An arm cuff hangs from a powered lever and must swing freely on it. Design the pivot that joins them, at 200 a year.

Datum: the lever's underside.

- Lever: 6 mm thick, with a round seat 12 mm across and 3.5 mm deep in its underside, and a 5.5 mm hole above. An M5 x 10 button screw, set with thread locker, comes from the top.
- Bush in the cuff: 12 mm bore, PTFE-lined, 12 mm long. It should have about 0.4 mm of end play in all.
- Behind the bush there is a room 16.5 mm across and 1.5 mm deep; the wearer's arm pad lies directly behind it.
- The arm pushes with up to 206 N, which reaches the pivot as a moment of up to 13 N m. The joint with the lever must not rock.
- The cuff must come off the lever with one screw.
- Sweat and slow swinging in daily use.

The moment decides this pin: 13 N m tries to tip its 12 mm end out of the lever. Inside its chamfer the end bears on a ring from 5.5 to 11.2 mm across. Below 13 / 0.0056 = 2.3 kN it would tip over its rim. Not to rock at all, the whole ring must stay pressed: the load may then stray only (11.2² + 5.5²) / (8 × 11.2) = 1.74 mm from the middle, which takes 13 / 0.00174 = 7.5 kN. An M5 button screw of class 10.9 can just supply that, at about 6 N m with its head oiled; a common stainless one cannot. So the pin is drawn hard against the floor of the lever's seat and does not turn there; all movement stays in the bush.

The journal is 11.97 mm in diameter and runs 3.5 mm into the lever. With the thread's 5 mm hole, the section has 163 mm³ of modulus: 80 MPa, comfortable for stainless 303, which also resists sweat and gives the PTFE a smooth surface.

The head starts 12.4 mm below the lever, which leaves the 12 mm bush its 0.4 mm of play. It is 16 mm across and only 1 mm thick, to stay clear of the arm pad: with all the play on one side it reaches 0.4 + 1 = 1.4 mm into a room 1.5 mm deep. A head 1.2 mm thick would reach 1.6 mm and touch the pad. The M5 thread is 9.5 mm deep and blind. Everything but the slot in the head is turned and tapped from one end, then parted off behind the head.

With a smooth head, nothing could hold the pin while the locked screw is undone: once the preload is gone, both would turn together and the cuff would stay on. So the head's back has a milled slot 1.6 mm wide, 9 mm long and 1.5 mm deep, for a screwdriver with a blade 8 mm wide and 1.2 mm thick. The slot is closed at both ends, which keeps the head's rim whole, and 2.2 mm of metal remains between its floor and the tip of the thread's drilled hole. The screwdriver has to pass through the arm pad: the pad's designer is asked for a slit 14 mm long over the pin's middle, enough to open round an 8 mm shank. Without that slit the slot can't be reached.

CAD program (CadQuery, mm):

```python
"""Cuff pin. The screw draws it tight into the lever. It carries the arm's moment: 6 N m with the arm level, 13 N m at the upper stop."""

import cadquery as cq

PITCH = {2.5: 0.45, 3: 0.5, 4: 0.7, 5: 0.8, 6: 1, 8: 1.25}  # ISO 261 coarse
LEAD = 0.4  # chamfer at the journal's end
CUFF_HEAD, CUFF_SEAT, CUFF_TAP, CUFF_PLAY = (16, 1), 3.5, 9.5, 0.2  # the pin
HEAD_SLOT = (9, 1.6, 1.5)  # in the head's back: length, width and depth
CUFF_BUSH = (12, 14, 12, 20, 1)  # ISO 3547 flanged bush: bore, outside, length, flange and its thickness


def turned(profile):
    """The (r, z) profile turned about z."""
    return cq.Workplane("XZ").polyline(profile).close().revolve(360, (0, 0, 0), (0, 1, 0))


def core_depth(d, depth):
    """The tap drill goes three pitches deeper than the thread."""
    return depth + 3 * PITCH[d]


def tapped(d, depth):
    """A cutter: a blind tapped hole below the origin."""
    r, end = (d - PITCH[d]) / 2, core_depth(d, depth)
    return turned([(0, 0), (d / 2, 0), (d / 2, -depth), (r, -depth), (r, -end), (0, -end - 0.6 * r)])


CUFF_JOURNAL, CUFF_NECK = CUFF_BUSH[0] / 2 - 0.015, -CUFF_BUSH[2] - 2 * CUFF_PLAY
CUFF_PIN = [(CUFF_JOURNAL - LEAD, CUFF_SEAT), (CUFF_JOURNAL, CUFF_SEAT - LEAD), (CUFF_JOURNAL, CUFF_NECK), (CUFF_HEAD[0] / 2, CUFF_NECK), (CUFF_HEAD[0] / 2, CUFF_NECK - CUFF_HEAD[1])]

pin = turned([(0, CUFF_SEAT), *CUFF_PIN, (0, CUFF_PIN[-1][1])])
pin = pin.cut(tapped(5, CUFF_TAP).translate((0, 0, CUFF_SEAT)))

# a screwdriver holds the pin here while its locked screw is undone
slot = cq.Workplane("XY", origin=(0, 0, CUFF_PIN[-1][1])).slot2D(*HEAD_SLOT[:2]).extrude(HEAD_SLOT[2])
pin = pin.cut(slot)

result = pin
```
